- A lifting mast is open at the rear, where a carriage arm sticks out and travels up and down. Two covers, one on each side, must narrow that opening so that no hand gets in.
- Datum: the mast's middle plane and its lower end. The mast is 2,410 mm long.
- Opening: 62 mm to each side. The flat rear face goes on to 100 mm.
- Passing through the middle: a 10 mm plate and a 15 mm cable duct.
- Threads in the mast: six M5 on each side, 80 mm from the middle, the first 55 mm up, then every 464 mm.
- The carriage passes 12 mm behind the face within 30 mm of the middle, and its cable about 20 mm behind it farther out.
- Fitters remove the covers to reach the chain's adjustment.
- 600 a year.

A flat strip does the whole job, so nothing needs bending. I cut it by laser from 1.5 mm DC01, 88 mm wide and 2,390 mm long, and powder-coat it.

Its inner edge lies 10 mm from the middle plane. Two strips leave a slot of 20 mm, in which the 15 mm duct has 2.5 mm to each side. A wider slot would start to admit a hand; a narrower one would let the duct rub when the carriage sways. The outer edge ends at 98 mm, still on the flat of the mast.

The strip reaches from 10 mm above the mast's lower end to 10 mm below its upper end. If it started 30 mm up, the opening under the two covers would be 124 mm wide and 30 mm high: a flat hand gets in there, below the carriage arm as it comes down. A gap of 10 mm is too low for a hand.

Six 5.5 mm holes match the threads, 18 mm from the outer edge. The strip lies flat on the mast beyond the opening, and the screw heads stay well clear of the carriage. The same piece, turned over about its long edge, serves the other side. It runs on 45 mm below its lowest hole and 25 mm above its highest, so the longer end goes down; upside down it would stand 10 mm above the mast and leave 30 mm open at the bottom.

CAD program (FreeCAD, mm):

```python
"""Mast side cover. x runs out from the mast's middle plane, y up from the floor; the mast's lower end is at y = 290."""

import FreeCAD as App
import Part
from FreeCAD import Vector

THIN = 1.5
STRIP_Y, STRIP_Z, STRIP_SCREW_Y = (10, 98), (300, 2690), 80  # the slot between them and the gaps at their ends are too narrow for a hand
STRIP_SCREWS = [345 + 464 * i for i in range(6)]


def slab(xs, ys, zs, r=0):
    box = Part.makeBox(xs[1] - xs[0], ys[1] - ys[0], zs[1] - zs[0], Vector(xs[0], ys[0], zs[0]))
    if r:
        upright = [e for e in box.Edges if e.BoundBox.ZLength > (zs[1] - zs[0]) / 2]
        box = box.makeFillet(r, upright)
    return box


def holes(d, points=((0, 0),), z0=-1, z1=30):
    return [Part.makeCylinder(d / 2, z1 - z0, Vector(x, y, z0)) for x, y in points]


part = slab(STRIP_Y, STRIP_Z, (0, THIN), 2)
part = part.cut(holes(5.5, [(STRIP_SCREW_Y, z) for z in STRIP_SCREWS]))

result = part
Part.show(result)
```
